This piece closes the gear case at a robot's waist, turns with it and carries two upright shoulder cases. Datum: waist axis, x forward; case joint z = 0, up.

- Case rim: radii 153, 82, 78 mm round waist, layshaft, motor. Twelve M6 lie 8.5 mm inside; 6 mm dowels at radius 144.5, ±98°.
- Waist: 160 mm bearing cup and shim, up to z = 37; seal 90 × 110 × 12, top at z = 53.
- Layshaft (−134.5, −51.2): bearing ring 54 × 18, set 0.4 mm away from the motor; its 12 mm stub passes z = 24.
- Motor (−176.1, 0), face z = 24: 80 mm spigot, 35 mm seal, M8 on 130 mm from −5.9°.
- Shoulder cases: y = ±100, z = 48. M10 at x = −45 to 95, every 28; 8 mm dowels at −3, 53. Each peaks at 1.2 kN m.
- Cable guide: M5 at x = ±72, z = 53.
- Oil inside; 50 yearly.

Gear cover and shoulder deck could be two pieces, but then the shoulder's position would hang on another joint. I make them one sand casting in grey iron, which is stiff and takes threads well. Fifty a year suits a pattern and one core.

Two rails stand up from the cover for the shoulder cases. They run into the bearing's boss, which has a wall of about 15 mm round the cup and braces them. At the screw line a rail is about 27 mm thick. The M10 holes have 18 mm of thread and end after 24 mm, so they stay closed. The cable guide's M5 holes stand over the oily relief above the bearing's cup, so they have only 7 mm of thread. They end at z = 42.8 and leave 2.3 mm of iron; 9 mm of thread would leave 0.3 mm. The guide's 22 mm screws would enter 8 mm and jam before they clamp, so I ask its designer for screws 20 mm long, which enter 6 mm.

The core hollows the underside between boss and rim. Pads are left standing only where the layshaft's ring and the motor's screws need depth. The bearing, ring and joint faces are machined from below, the motor's face from above, and the rails' outer faces from each side. The waist's seal is pressed in from above, and a sharp edge there could cut its rubber rim, so the upper end of its bore has a chamfer of 0.8 mm too, cut from above. Three tapped holes on top serve for checking the teeth and the oil, and for the breather, where the oil goes in.

The model, in CadQuery:

```python
"""Turntable. The case joint, z = 0 in the brief, lies at z = 172 here."""

import math
import cadquery as cq

MOTOR_AT = (-100, -145)
FAST_MESH, SLOW_MESH = (1, 12, 120), (2, 12, 132)  # module, pinion, wheel
ECCENTRIC, THROW, SET_IN = 54, 0.4, 0.09  # the rings round a layshaft's bearings, and how far they are set into the slow mesh
RING_FLOOR = 4
RING_WALL = 6
RING_STUB = 12
RING_GLAND = (15.2, 2.6)
GLAND_LEAD = (1.2, 20, 0.3)  # the lead-in of an O-ring's gland, ISO 3601-2: length, degrees, radius of its edges
SCALE_R = 29
SCALE_MARKS = range(-20, 21, 10)
CASE_R = 153
LAY_LOBE = 82
MOTOR_LOBE = 78
BOLT_INSET = 8.5
CASE_PAD = 100
CASE_SPLIT = 172
COVER_FLANGE = 184
MOTOR_PAD = 196
HUB_TO = 176
MOTOR_SEAL = (20, 35, 7)
WAIST_LIFT = 20
TURNTABLE_TOP = 225
LEG_BOLTS, LEG_DOWELS, LEG_HIGH = range(-45, 96, 28), (-3, 53), 240
GUIDE_BOLTS = [(-72, 0), (72, 0)]
ZERO_MARK = 3
MOTOR_CIRCLE = 130
OIL_CIRCLE = 230
PITCH = {5: 0.8, 8: 1.25, 10: 1.5}
CLEAR = {6: 6.6}
DRAFT, STOCK = 1.5, 3  # of sand castings: degrees, and machining allowance
SHIM = 0.5
OUTSIDE, WIDTH = 160, 32.5  # of the taper bearing 30218
RING_LONG = RING_FLOOR + 14


def polar(radius, angle, centre=(0, 0)):
    return centre[0] + radius * math.cos(math.radians(angle)), centre[1] + radius * math.sin(math.radians(angle))


def ring(count, circle, start=0, centre=(0, 0)):
    return [polar(circle / 2, start + 360 * k / count, centre) for k in range(count)]


def bearing_of(a, b):
    return math.degrees(math.atan2(b[1] - a[1], b[0] - a[0]))


def apex(a, b, from_a, from_b):
    """The point at two given distances from a and b, to the left of the line between them."""
    span = math.dist(a, b)
    return polar(from_a, bearing_of(a, b) + math.degrees(math.acos((from_a**2 + span**2 - from_b**2) / (2 * from_a * span))), a)


def span(mesh):
    return mesh[0] * (mesh[1] + mesh[2]) / 2


def hull(circles, z):
    """The outline of a band drawn round the circles (x, y, r), at height z."""
    plane = cq.Workplane("XY", origin=(0, 0, z))
    if len(circles) == 1:
        x, y, r = circles[0]
        return plane.moveTo(x, y).circle(r)
    runs = []
    for a in circles:
        for b in circles:
            if math.dist(a[:2], b[:2]) > abs(a[2] - b[2]) + 1e-6:
                way = bearing_of(a, b) - math.degrees(math.acos((a[2] - b[2]) / math.dist(a[:2], b[:2])))
                u, v = polar(1, way)
                if all(c[0] * u + c[1] * v + c[2] <= a[0] * u + a[1] * v + a[2] + 1e-6 for c in circles):
                    runs.append((way % 360, a, b))
    runs.sort()
    way, a, _ = runs[0]
    band = plane.moveTo(*polar(a[2], way, a))
    for (way, _, b), (then, _, _) in zip(runs, runs[1:] + runs[:1]):
        band = band.lineTo(*polar(b[2], way, b))
        band = band.threePointArc(polar(b[2], way + (then - way) % 360 / 2, b), polar(b[2], then, b))
    return band.close()


def drafted(circles, z0, z1, edge=0):
    """A cast boss on a hull of circles. It is full size at z0 and narrows toward z1, where its edge is rounded."""
    solid = hull(circles, z0).extrude(z1 - z0, taper=DRAFT)
    return solid.faces(">Z").edges().fillet(edge) if edge else solid


def spun(points):
    """The solid that the section (r, z) sweeps round the z axis."""
    return cq.Workplane("XZ").polyline(points).close().revolve(360, (0, 0), (0, 1))


def sunk(section, places):
    """The section (r, z), spun at each of the places on a workplane."""
    tool = spun(section).val()
    return places.eachpoint(lambda loc: tool.moved(loc), True)


def tip(d, point=140):
    return d / 2 / math.tan(math.radians(point / 2))


def tapped(m, depth, places):
    """Blind tapped holes, drilled three pitches deeper than their thread."""
    core = m - PITCH[m]
    end = depth + 3 * PITCH[m]
    return sunk([(0, 0), (m / 2, 0), (m / 2, -depth), (core / 2, -depth), (core / 2, -end), (0, -end - tip(core))], places)


def level(z, points):
    return cq.Workplane("XY", origin=(0, 0, z)).pushPoints(points)


# where layshaft and motor lie
motor = (-math.hypot(*MOTOR_AT), 0)
lay = apex((0, 0), motor, span(SLOW_MESH) - SET_IN, span(FAST_MESH))
to_lay = bearing_of((0, 0), lay)


def case_shape(grow=0):
    return [(0, 0, CASE_R + grow), (*lay, LAY_LOBE + grow), (*motor, MOTOR_LOBE + grow)]


motor_bolts = ring(4, MOTOR_CIRCLE, 45 + bearing_of(motor, lay), motor)
oil_holes = [polar(OIL_CIRCLE / 2, 180 + turn) for turn in (-45, 45, 180)]

# screws and dowels round the case's rim; two screws stand at the flats of the motor's flange
bolts = [polar(CASE_R - BOLT_INSET, 28 * k) for k in range(-3, 5)]
x, y = polar(CASE_R, -4 * 28)  # this one stands at the flat between wheel and layshaft
u, v = polar(1, to_lay + math.degrees(math.acos((CASE_R - LAY_LOBE) / math.hypot(*lay))))
over = x * u + y * v - (CASE_R - BOLT_INSET)
bolts.append((x - over * u, y - over * v))
bolts += ring(4, 2 * (MOTOR_LOBE - BOLT_INSET), bearing_of(motor, lay), motor)[2:]
bolts.append(polar(LAY_LOBE - BOLT_INSET, to_lay + 45, lay))
pins = [polar(CASE_R - BOLT_INSET, 98 * k) for k in (-1, 1)]

# the rough casting
high = LEG_HIGH - WAIST_LIFT
face, hub, cup = CASE_SPLIT - STOCK, OUTSIDE / 2 + 15, HUB_TO + WIDTH + SHIM
table = (
    drafted(case_shape(-1.2), face, COVER_FLANGE, 2)
    .union(spun([(0, COVER_FLANGE - 1), (134, COVER_FLANGE - 1), (132, COVER_FLANGE + 2), (hub - 2, COVER_FLANGE + 12), (0, COVER_FLANGE + 12)]))
    .union(drafted([(0, 0, hub)], COVER_FLANGE + 7, TURNTABLE_TOP, 6))
)
for s in (-1, 1):
    rail = [(x, s * y, 8) for x in (LEG_BOLTS[0] - 7, LEG_BOLTS[-1] + 5) for y in (80, 96)]
    table = table.union(drafted(rail, COVER_FLANGE - 1, high + 14, 4))
recess = spun([(hub - 2, face), (130, face), (128, CASE_SPLIT + 5), (hub - 1, CASE_SPLIT + 14)])
recess = recess.edges("%CIRCLE").filter(lambda e: e.Center().z > CASE_SPLIT).fillet(3)
table = (
    table.cut(recess)
    .union(drafted([(*lay, 35)], face, MOTOR_PAD + STOCK - 1, 1.5))
    .union(drafted([(*p, 11) for p in motor_bolts], face, MOTOR_PAD + STOCK))
)

# the joint and the motor's pad are faced
table = table.cut(hull(case_shape(), CASE_SPLIT).extrude(-STOCK - 0.5))
table = table.cut(hull([(*p, 12) for p in motor_bolts], MOTOR_PAD).extrude(STOCK + 0.5))

# the bearing's seat, the relief over its cup, and the seal's seat
nest = (OUTSIDE - 0.02) / 2
table = table.cut(spun([
    (0, CASE_SPLIT), (nest + 0.8, CASE_SPLIT), (nest, CASE_SPLIT + 0.8), (nest, cup),
    (OUTSIDE / 2 - 8, cup), (OUTSIDE / 2 - 8, cup + 3.5), (55.3, cup + 3.5), (55, HUB_TO + 36.8),
    (55, TURNTABLE_TOP - 0.8), (55.8, TURNTABLE_TOP), (0, TURNTABLE_TOP),  # the seal is pressed in from above
]))

# the motor's shaft hole, seal and spigot
seal = MOTOR_SEAL[1] / 2
spigot = MOTOR_PAD - 4.5
table = table.cut(sunk([
    (0, CASE_SPLIT), (15, CASE_SPLIT), (15, spigot - MOTOR_SEAL[2]), (seal, spigot - MOTOR_SEAL[2]),
    (seal, spigot - 0.5), (seal + 0.5, spigot), (40.02, spigot), (40.02, MOTOR_PAD - 0.8), (40.82, MOTOR_PAD), (0, MOTOR_PAD),
], level(0, [motor])))

# for the eccentric ring: its seat, the hole and the gland for its stub, and outside a faced boss with the scale for its lever
throw = bearing_of(lay, motor)
centre = polar(-THROW, throw, lay)
floor = CASE_SPLIT + RING_LONG
gland, deep = RING_GLAND[0] / 2, RING_GLAND[1]
long, angle, edge = GLAND_LEAD
mouth = gland + long * math.tan(math.radians(angle))
stub = (RING_STUB + 0.2) / 2
ring_seat = spun([
    (0, CASE_SPLIT), (ECCENTRIC / 2 + 0.8, CASE_SPLIT), (ECCENTRIC / 2, CASE_SPLIT + 0.8), (ECCENTRIC / 2, floor),
    (mouth, floor), (gland, floor + long), (gland, floor + deep), (stub, floor + deep),
    (stub, floor + RING_WALL + STOCK), (0, floor + RING_WALL + STOCK),
])
ring_seat = (
    ring_seat.edges("%CIRCLE")
    .filter(lambda e: e.radius() < mouth + 1 and floor - 0.1 < e.Center().z < floor + long + 0.1)
    .fillet(edge)
)
table = table.cut(ring_seat.translate((*centre, 0)))
table = table.cut(level(floor + RING_WALL, [centre]).circle(37).extrude(STOCK + 0.5))
marks = [polar(-SCALE_R, throw + turn, centre) for turn in SCALE_MARKS]
dimple = [(0, 0.5), (ZERO_MARK / 2, 0.5), (ZERO_MARK / 2, -1.5), (0, -1.5 - tip(ZERO_MARK, 118))]
table = table.cut(sunk(dimple, level(floor + RING_WALL, marks)))

# screws, dowels and plugs
table = table.cut(level(CASE_SPLIT, pins).circle(6.02 / 2).extrude(COVER_FLANGE - CASE_SPLIT))
table = table.cut(tapped(8, 16, level(MOTOR_PAD, motor_bolts)))
table = (
    table.copyWorkplane(cq.Workplane("XY", origin=(0, 0, COVER_FLANGE)))
    .pushPoints(bolts)
    .cboreHole(CLEAR[6], 11, 1.5, COVER_FLANGE - CASE_SPLIT)
)
table = table.cut(level(COVER_FLANGE + 8, oil_holes).circle(4).extrude(-14))
table = table.cut(tapped(5, 7, level(TURNTABLE_TOP, GUIDE_BOLTS)))  # no deeper: the relief over the bearing's cup lies under them

# the legs' faces on the rails
for s in (-1, 1):
    pocket = cq.Workplane("XY").box(LEG_BOLTS[-1] - LEG_BOLTS[0] + 62, 4.5, 50).edges("|Y").fillet(11)
    table = table.cut(pocket.translate(((LEG_BOLTS[0] + LEG_BOLTS[-1]) / 2 - 1, s * (CASE_PAD + 2.25), high + 3)))
    side = cq.Workplane(cq.Plane((0, s * CASE_PAD, high), (1, 0, 0), (0, s, 0)))
    table = table.cut(tapped(10, 18, side.pushPoints([(x, 0) for x in LEG_BOLTS])))
    # a blind reamed hole has 2 mm of pilot hole under it
    dowel = [(0, 0), (4, 0), (4, -12), (3.9, -12), (3.9, -14), (0, -14 - tip(7.8))]
    table = table.cut(sunk(dowel, side.pushPoints([(x, 0) for x in LEG_DOWELS])))

result = table
```
